Hinge-side upright of a window's left leaf, 1,460 mm high and 40 thick. Zero: the edge toward the leaf's fields, the foot, the street face.

- Rails: tenons 12 thick and 36 long at mid-thickness, at heights 20–68, 317–363, 687–733 and 1,402–1,440.
- Panel: 10 thick at mid-thickness, 9.5 in, between 68 and 315.
- Five slats: 70 x 10, round-edged, 20° from upright with the top toward the room, 9 in, centred from 409 up at 58 pitch.
- Glass bed: 8 in, 16 deep from the street, 737 to 1,398.
- Frame post: 80 out. Its hinges have flaps 75 x 30 x 2 at the room side, centred at 160, 730 and 1,300. Each has a screw at its centre, 18 from the street face, and one 26 above and 26 below, 29 from that face.
- Inner shutter's hinges: on the room face, centred at 847.5 and 1,287.5, with screws 27 out, 16 above and below each centre.

The top hinge pulls with 117 N; each rail joint takes 8 N m. Outdoors, painted. 300 a year.

Rails, panel, slats and glass all end in this stick, so it is mahogany, 78 x 40 mm, leaving 2 mm to the post. The width gives 38 mm deep mortises with 40 mm of solid wood behind them for the hinge screws.

The router cuts mortises, panel groove, glass rebate and slat housings from the inner edge. It leaves round corners at the two ends of the glass rebate, which are chiselled square so that the pane lies flat. Mortise corners are drilled out for square tenons; the slat housings are round-ended like the slats and 10 mm deep, 1 mm more than the slats reach. The groove is 12 mm deep, so the panel can swell 2.5 mm.

The tenons' glued cheeks take the 8 N m: on the smallest, 36 x 38 mm, the shear reaches about 0.34 N/mm², and mahogany bears over 1 N/mm² even across the grain. An 8 mm dowel in each rail joint keeps the tenon from drawing out; a single pin is a pivot and adds nothing against turning. Its hole is 16 mm from the inner edge and stops 8 mm short of the street face, so no pin shows or lets in water there. Hinge recesses are 2 mm deep with 5 mm corners, and take 3.5 x 30 mm screws. Small pilot holes on the room face locate the shutter's hinges.

The part in CadQuery (millimetres):

```python
"""Left hinge stile."""

import cadquery as cq

THICK = 40  # the leaf's thickness
EASE = 1.5  # radius on the edges of planed stock
FIT, GAP = 0.2, 2  # play of a glued joint; room round a leaf
TENON_T, TENON_L, SHOULDER, RELISH = 12, 36, 12, 20
CORNER_D, CORNER_IN = 5, 1.5  # drilled mortise corners let the square tenon in
GROOVE_W, GROOVE_D, GROOVE_PLAY = 10, 12, 0.6
DOWEL_D, DOWEL_L, DOWEL_IN = 8, 32, 16
MID = THICK / 2
GROOVE_Y = MID - (GROOVE_W + GROOVE_PLAY) / 2, MID + (GROOVE_W + GROOVE_PLAY) / 2
STILE_SCREW_L, STILE_SCREW_PILOT = 30, 2.5
SMALL_SCREW_L, SMALL_SCREW_PILOT = 16, 2.1
STILE, RAIL, BOTTOM_RAIL = 78, 70, 80
PANEL_H, LOUVRE_H, GLAZED_H = 225, 300, 645
LOUVRE_Z = BOTTOM_RAIL + PANEL_H + RAIL
GLAZED_Z = LOUVRE_Z + LOUVRE_H + RAIL
GLAZED_MID = GLAZED_Z + GLAZED_H / 2
LEAF_H = GLAZED_Z + GLAZED_H + RAIL
TENONS = [  # bottom and top of each rail's tenon
    (RELISH, BOTTOM_RAIL - SHOULDER),
    (LOUVRE_Z - RAIL + SHOULDER, LOUVRE_Z - SHOULDER),
    (GLAZED_Z - RAIL + SHOULDER, GLAZED_Z - SHOULDER),
    (LEAF_H - RAIL + SHOULDER, LEAF_H - RELISH),
]
SLATS, SLAT_PITCH, SLAT_FIRST = 5, 58, 34
SLAT_W, SLAT_T, SLAT_ANGLE, HOUSING = 70, 10, 20, 10
SLAT_Z = [LOUVRE_Z + SLAT_FIRST + i * SLAT_PITCH for i in range(SLATS)]
LEDGE = 8
LEDGE_Y = 16
HINGE_L = 75
FLAP_W = 30
FLAP_T = 2
FLAP_R = 5
HINGE_Z = 160, LEAF_H / 2, LEAF_H - 160
FLAP_SCREWS = (29, -26), (18, 0), (29, 26)  # y and z
SHUTTER_LAP = 12
OFFSET_T = 1.5
OFFSET_Z, OFFSET_SCREW_X, OFFSET_SCREW_Z = (-220, 220), 15, (-16, 16)


def block(xs, ys, zs):
    """A square-sided block between three pairs of faces: the stick, or the wood that a groove or rebate removes."""
    return cq.Workplane("XY", origin=(xs[0], ys[0], zs[0])).box(
        xs[1] - xs[0], ys[1] - ys[0], zs[1] - zs[0], centered=False
    )


def mortise(low, high):
    length, width, depth = high - low + FIT, TENON_T + FIT, TENON_L + GAP
    return (
        cq.Workplane("YZ", origin=(0, MID, (low + high) / 2))
        .rect(width, length)
        .extrude(-depth)
        .rarray(width - 2 * CORNER_IN, length - 2 * CORNER_IN, 2, 2)
        .circle(CORNER_D / 2)
        .extrude(-depth)
    )


stile = block((-STILE, 0), (0, THICK), (0, LEAF_H)).edges("|Z").fillet(EASE)

for low, high in TENONS:
    stile = stile.cut(mortise(low, high))

stile = stile.cut(
    block((-GROOVE_D, 0), GROOVE_Y, (BOTTOM_RAIL - SHOULDER, BOTTOM_RAIL + PANEL_H + SHOULDER))
)
stile = stile.cut(
    block((-LEDGE, 0), (0, LEDGE_Y), (GLAZED_Z - LEDGE, GLAZED_Z + GLAZED_H + LEDGE))
)

housings = (
    cq.Workplane("YZ")
    .pushPoints([(MID, z) for z in SLAT_Z])
    .slot2D(SLAT_W + FIT, SLAT_T + FIT, 90 - SLAT_ANGLE)
    .extrude(-HOUSING)
)
stile = stile.cut(housings)

hinge_recesses = (
    cq.Workplane("YZ", origin=(-STILE, 0, 0))
    .pushPoints([(THICK, z) for z in HINGE_Z])
    .rect(2 * FLAP_W + FIT, HINGE_L + FIT)
    .extrude(FLAP_T)
    .edges("|X")
    .fillet(FLAP_R)
)
stile = stile.cut(hinge_recesses)

dowel_holes = (
    cq.Workplane("XZ", origin=(0, THICK, 0))
    .pushPoints([(-DOWEL_IN, (low + high) / 2) for low, high in TENONS])
    .circle(DOWEL_D / 2)
    .extrude(DOWEL_L)
)
hinge_pilots = (
    cq.Workplane("YZ", origin=(-STILE + FLAP_T, 0, 0))
    .pushPoints([(y, z + dz) for z in HINGE_Z for y, dz in FLAP_SCREWS])
    .circle(STILE_SCREW_PILOT / 2)
    .extrude(STILE_SCREW_L - FLAP_T)
)
offset_pilots = (
    cq.Workplane("XZ", origin=(0, THICK, 0))
    .pushPoints([(-(SHUTTER_LAP + OFFSET_SCREW_X), GLAZED_MID + z + dz)
                 for z in OFFSET_Z for dz in OFFSET_SCREW_Z])
    .circle(SMALL_SCREW_PILOT / 2)
    .extrude(SMALL_SCREW_L - OFFSET_T)
)

result = stile.cut(dowel_holes).cut(hinge_pilots).cut(offset_pilots)
```
